A gas strut's rod has to meet a 10 mm ball stud (DIN 71803) whose neck leans 20 degrees from square, away from the strut. From the ball's centre, which lies on the rod's axis, the rod's shoulder seats at 15.5 mm; the rod is 7.96 mm across, tapers to 7.46 mm at the shoulder, and ends in an M6 × 1 stud 6.5 mm long. The ball is held by a 6 mm wide, 0.5 mm thick spring clip that arches over the part's back at 8.3 mm inside radius, with legs 14.4 mm apart that then lean in at 45 degrees; a screwdriver must get under it. Expect 700 N of push and 390 N of pull, -30 to +80 °C and road salt, a 25 mm circle to stay within, and 200,000 a year.

If the pocket stood square to the rod, the stud's neck would lie 20 degrees askew in its mouth. I lean the whole head instead, so the pocket faces the stud and the strut's push presses the ball into its closed end. Pull sends only 390 × sin 20° = 133 N toward the clip.

The part is moulded in PA6-GF30. Its blind hole follows the rod's axis, so it is sized and tapped after moulding, in one holding. At 9 mm deep it stops 1.45 mm short of the 10.1 mm pocket.

The foot has a recess 0.5 mm deep, narrowing from 9 to 8.5 mm, which takes in the rod's end. The shoulder is narrow: alone it would press the nylon with 700 / 15.4 = 45 MPa. The thread shares the load, but this wants a hot test.

The screwdriver's channel could cut into the leaning hole, so behind the clip its floor runs parallel to the thread and keeps over 2 mm of nylon.

The model, in CadQuery:

```python
"""Angled socket."""

import cadquery as cq
from math import cos, radians, sin, tan

THREAD = 6
PITCH = 1
BALL, BALL_PLAY, MOUTH = 10, 0.1, 1.2  # pocket for the 10 mm ball stud of DIN 71803
HEAD_R, HEAD_DEPTH, TIP, TIP_R, EDGE_R = 9, 7, 8.5, 6, 2.5
DRAFT, CORE_DRAFT = 3, 0.6
LEAN = 20  # of the angled socket's head, toward its crown
REACH = 15.5
FOOT_EDGE, SEAM = 2.2, 0.15  # the foot's rounded edge; the parting seam along each side
RECESS_D, RECESS_L = 9, 0.5  # the rod enters the angled socket's foot
# distance, radius, depth and lean of a shank's sections, from its foot toward the ball
ANGLED = [(REACH + RECESS_L, 8, 8, LEAN), (10, 8, 8.5, LEAN), (6.5, 8, 7, LEAN - 5)]
PRY_W, PRY_END, PRY_FLOOR = 5.5, 6.5, 7  # screwdriver channel under the clip
DIMPLE_D, DIMPLE_DEPTH = 2, 0.3
GROOVE_W, GROOVE_R, FLAT = 6.4, 8, 7.2  # the clip's seat
SHOULDER = (GROOVE_W / 2, HEAD_R, HEAD_DEPTH, 0)
SLOT_ANGLE, SLOT_END = 45, 3  # nearly square to the push of a pulled ball, so that friction locks the legs
SLOT_W = 1  # lets the legs tilt 10 degrees as they open for the ball
CORING_W, CORING_L, CORING_R, CORING_AT, CORING_TOP = 5.2, 4.4, 0.5, 9.7, -3.5  # thins the shank
KEEL, BOSS_D = 2, 2 * THREAD  # rib and thread boss in the coring
HOLE_D, HOLE_L = THREAD - PITCH, 9  # blind, so that the ball bears on a closed seat
TAP_L = HOLE_L - 1.5 * PITCH  # M6 in the nylon itself
CLIP_BEND = 2.4


def on_slope(x, distance):
    """The point at x on a line that lies at the slots' angle, this far from the ball's centre."""
    return (x, (x * cos(radians(SLOT_ANGLE)) - distance) / sin(radians(SLOT_ANGLE)))


def plane_of(distance, lean):
    """Its normal points from the ball to the socket's foot."""
    normal = cq.Vector(0, -cos(radians(lean)), sin(radians(lean)))
    return cq.Plane(normal * distance, (1, 0, 0), normal)


def above(plane):
    """A block that covers everything on the plane's upper side."""
    return cq.Workplane(plane).rect(8 * HEAD_R, 8 * HEAD_R).extrude(4 * HEAD_R)


def loft_shank(outline):
    """Joins the outlines drawn for each section, from the foot to the shoulder."""
    sketches = [
        outline(radius, depth).moved(plane_of(distance, lean).location)
        for distance, radius, depth, lean in [*ANGLED, SHOULDER]
    ]
    return cq.Workplane("XY").placeSketch(*sketches).loft(ruled=True)


def d_section(radius, depth):
    """A round back and a flat mouth side."""
    low = radius - depth * tan(radians(DRAFT))
    return (
        cq.Sketch()
        .segment((-radius, 0), (-low, -depth))
        .segment((-low, -depth), (low, -depth))
        .segment((low, -depth), (radius, 0))
        .arc((radius, 0), (0, radius), (-radius, 0))
        .assemble()
        .vertices("<Y")
        .fillet(EDGE_R)
    )


def seam_section(radius, depth):
    return cq.Sketch().push([(radius, 0)]).regularPolygon(SEAM, 4)


def socket_body():
    """D section: a round back and a flat mouth side."""
    plan = cq.Sketch().rect(2 * HEAD_R, 2 * TIP).vertices(">Y").fillet(TIP_R)
    head = (
        cq.Workplane("XY")
        .placeSketch(plan)
        .extrude(-HEAD_DEPTH, taper=DRAFT)
        .faces("<Z")
        .edges("not <Y")
        .fillet(EDGE_R)
        .cut(above(plane_of(GROOVE_W / 2, 0)))
    )
    crown = (
        cq.Workplane("XY")
        .moveTo(0, -GROOVE_W / 2)
        .lineTo(-HEAD_R, -GROOVE_W / 2)
        .lineTo(-HEAD_R, TIP - TIP_R)
        .tangentArcPoint((TIP_R - HEAD_R, TIP), relative=False)
        .lineTo(0, TIP)
        .close()
        .revolve(180, (0, 0, 0), (0, 1, 0))
    )
    return (
        head.union(crown)
        .union(loft_shank(d_section))
        .faces(cq.selectors.DirectionMinMaxSelector(foot.zDir))
        .edges()
        .fillet(FOOT_EDGE)
    )


def socket_seams():
    """The mould's parting stands as a fine line along each side of the shank."""
    return (
        loft_shank(seam_section)
        .cut(above(plane_of(REACH + RECESS_L - FOOT_EDGE, LEAN)))
        .mirror("YZ", union=True)
    )


def clip_slots():
    """The flats and sloping slots for the clip's legs; they run out at the tip."""
    angle = radians(SLOT_ANGLE)
    ledge, outside = on_slope(FLAT, BALL / 2 + SLOT_W), HEAD_R + 1
    corner = on_slope(FLAT, BALL / 2)
    bend = CLIP_BEND * tan(radians(90 - SLOT_ANGLE) / 2)  # from the corner to the ends of its arc
    slot = (
        cq.Workplane(plane_of(GROOVE_W / 2, 0))
        .moveTo(*on_slope(SLOT_END, BALL / 2))
        .lineTo(*on_slope(SLOT_END + SLOT_W * cos(angle), BALL / 2 + SLOT_W))
        .lineTo(*ledge)
        .lineTo(outside, ledge[1])
        .lineTo(outside, HEAD_R)
        .lineTo(FLAT, HEAD_R)
        .lineTo(FLAT, corner[1] + bend)
        .tangentArcPoint(on_slope(FLAT - bend * sin(angle), BALL / 2), relative=False)
        .close()
        .val()
    )
    length = TIP + GROOVE_W
    wide = slot.offset2D(length * tan(radians(CORE_DRAFT)), "intersection")[0]
    leg = cq.Solid.makeLoft([slot, wide.translate(cq.Vector(0, length, 0))], True)
    return cq.Workplane(obj=leg).mirror("YZ", union=True)


def clip_groove():
    """The clip's groove over the crown."""
    return (
        cq.Workplane("XZ")
        .moveTo(GROOVE_R, 0)
        .lineTo(GROOVE_R, HEAD_R + 1)
        .lineTo(-GROOVE_R, HEAD_R + 1)
        .lineTo(-GROOVE_R, 0)
        .threePointArc((0, GROOVE_R), (GROOVE_R, 0))
        .close()
        .extrude(GROOVE_W / 2, both=True)
    )


def socket_pocket():
    """A hemisphere for the ball, a throat and a tapered mouth."""
    r = (BALL + BALL_PLAY) / 2
    throat = r + (HEAD_DEPTH - MOUTH) * tan(radians(CORE_DRAFT))
    return (
        cq.Workplane("YZ")
        .moveTo(r, 0)
        .threePointArc((r * cos(radians(45)), r * sin(radians(45))), (0, r))
        .lineTo(0, -HEAD_DEPTH - MOUTH)
        .lineTo(throat + MOUTH, -HEAD_DEPTH - MOUTH)
        .lineTo(throat, MOUTH - HEAD_DEPTH)
        .close()
        .revolve(360, (0, 0, 0), (0, 1, 0))
    )


def socket_coring():
    """Two pockets under the thread's boss, with a rib between them."""
    grow = 2 * HEAD_R * tan(radians(CORE_DRAFT))  # the pockets widen toward the mouth side
    pockets = (
        cq.Sketch()
        .rarray(CORING_W + KEEL, 1, 2, 1)
        .rect(CORING_W + 2 * grow, CORING_L + 2 * grow)
        .reset()
        .vertices()
        .fillet(CORING_R + grow)
    )
    top = cq.Plane(foot.origin + foot.yDir * CORING_TOP, (1, 0, 0), foot.yDir)
    return (
        cq.Workplane("XY", origin=(0, -CORING_AT, -HEAD_R))
        .placeSketch(pockets)
        .extrude(2 * HEAD_R, taper=CORE_DRAFT)
        .cut(above(top))
        .cut(cq.Workplane(foot).circle(BOSS_D / 2).extrude(-(REACH + RECESS_L)))
    )


def pry_channel():
    """Lets a screwdriver under the clip; behind the clip its floor runs parallel to the thread."""
    grow = HEAD_R * tan(radians(DRAFT))
    ramp = cq.Plane((0, -GROOVE_W / 2, PRY_FLOOR), (1, 0, 0), (0, sin(radians(LEAN)), cos(radians(LEAN))))
    dimple = ramp.toWorldCoords((0, (GROOVE_W + PRY_W) / 2 - PRY_END, -DIMPLE_DEPTH))
    return (
        cq.Workplane("XY", origin=(0, TIP, PRY_FLOOR + HEAD_R))
        .slot2D(2 * (TIP + PRY_END + grow), PRY_W + 2 * grow, 90)
        .extrude(-HEAD_R, taper=DRAFT)
        .intersect(above(ramp))
        .union(cq.Workplane("XY", origin=dimple.toTuple()).circle(DIMPLE_D / 2).extrude(DIMPLE_D))
    )


foot = plane_of(REACH + RECESS_L, LEAN)
seat = plane_of(REACH, LEAN)  # the face on which a stud's shoulder is tightened
recess = cq.Solid.makeCone((RECESS_D - RECESS_L) / 2, RECESS_D / 2, RECESS_L, seat.origin, seat.zDir)

result = (
    socket_body()
    .union(socket_seams())
    .cut(clip_slots())
    .cut(clip_groove())
    .cut(pry_channel())
    .cut(socket_pocket())
    .cut(socket_coring())
    .cut(cq.Workplane(obj=recess))
    .copyWorkplane(cq.Workplane(seat))
    .cboreHole(HOLE_D, THREAD, TAP_L, HOLE_L)
)
```
